Needed: the shaft that carries and drives one 222 mm front wheel of a robotic mower. All positions are measured from the gearmotor's mounting face, positive toward the wheel.

- Gearmotor output: a 12.05 mm socket with two flats 9.05 mm apart, open at 0 and 12.5 mm deep.
- Two 6001 bearings (12 x 28 x 8) at 2 to 10 and 19 to 27 mm. The shaft must keep them apart and be located by them endwise.
- A lip seal for a 12 mm shaft at 28.5 to 35.5 mm.
- Wheel hub, glass-filled polypropylene, from 38 to 68 mm: 12.1 mm bore with flats 9.1 mm apart. An M6 x 12 screw with a 1.6 mm washer holds it from outside.
- Torque 6 N·m in use, 15 N·m peak; 200 N across the shaft at 68 mm.
- Mud and water reach the wheel end.
- Yearly need: 40,000.

The bearings, socket and hub all ask for 12 mm, so the question is whether that is enough. The 200 N load hangs 45 mm outside the outer bearing's centre. That makes 9 N·m, or 53 MPa in the round section. In torsion, even counting only the 9 mm core between the flats, 15 N·m gives 105 MPa. Stainless 303 bears both, resists the wet and turns well.

The shaft is 80 mm long, from −12 to 68 mm. A 16 mm collar from 10 to 19 mm spaces the bearings and locates the shaft between them. The bearing seats and the seal's track are ground.

The flats are milled at both ends. At the motor they run on to 1 mm, past the socket's mouth. If they stopped at 0 mm, level with it, the round section would have no gap, and could push on the gearmotor's output before the bearings take the thrust. The bearing seat is still whole from 2 mm. At the wheel they run the hub's full 30 mm, which keeps the peak pressure on the plastic near 48 MPa. They end at 38 mm, and the round section there stops the hub from sliding further in. The M6 thread is 15 mm deep.

The part in FreeCAD (millimetres):

```python
"""Wheel shaft."""

import FreeCAD as App
import Part
from FreeCAD import Vector

WHEEL_X = 197
SHAFT_D, SHAFT_FLATS, HUB_Z = 12, 9, (-6, 24)
DRIVE_X = 153
B6001 = (12, 28, 8)
WHEEL_BEARINGS = (2, 19)
SIDES = (1, -1)


def turned(profile):
    """A solid of revolution about z from corners (radius, z)."""
    points = [Vector(0, radius, z) for radius, z in profile]
    face = Part.Face(Part.makePolygon(points + points[:1]))
    return face.revolve(Vector(0, 0, 0), Vector(0, 0, 1), 360)


r, (low, high), hub = SHAFT_D / 2, WHEEL_BEARINGS, WHEEL_X - DRIVE_X + HUB_Z[0]
end = WHEEL_X - DRIVE_X + HUB_Z[1]

shaft = turned([(0, -12), (r - 0.6, -12), (r, -11.4), (r, low + B6001[2]), (8, low + B6001[2]), (8, high), (r, high), (r, end - 0.6), (r - 0.6, end), (0, end)])
for z0, z1 in ((-13, low - 1), (hub, end + 1)):  # at the motor they end between the socket's mouth and the bearing
    for s in SIDES:
        y0 = min(s * SHAFT_FLATS / 2, s * 9)
        shaft = shaft.cut(Part.makeBox(18, 9 - SHAFT_FLATS / 2, z1 - z0, Vector(-9, y0, z0)))
shaft = shaft.cut(turned([(0, end + 1), (3, end + 1), (3, end - 15), (2.5, end - 15), (2.5, end - 18), (0, end - 19.5)]))

result = shaft
Part.show(result)
```
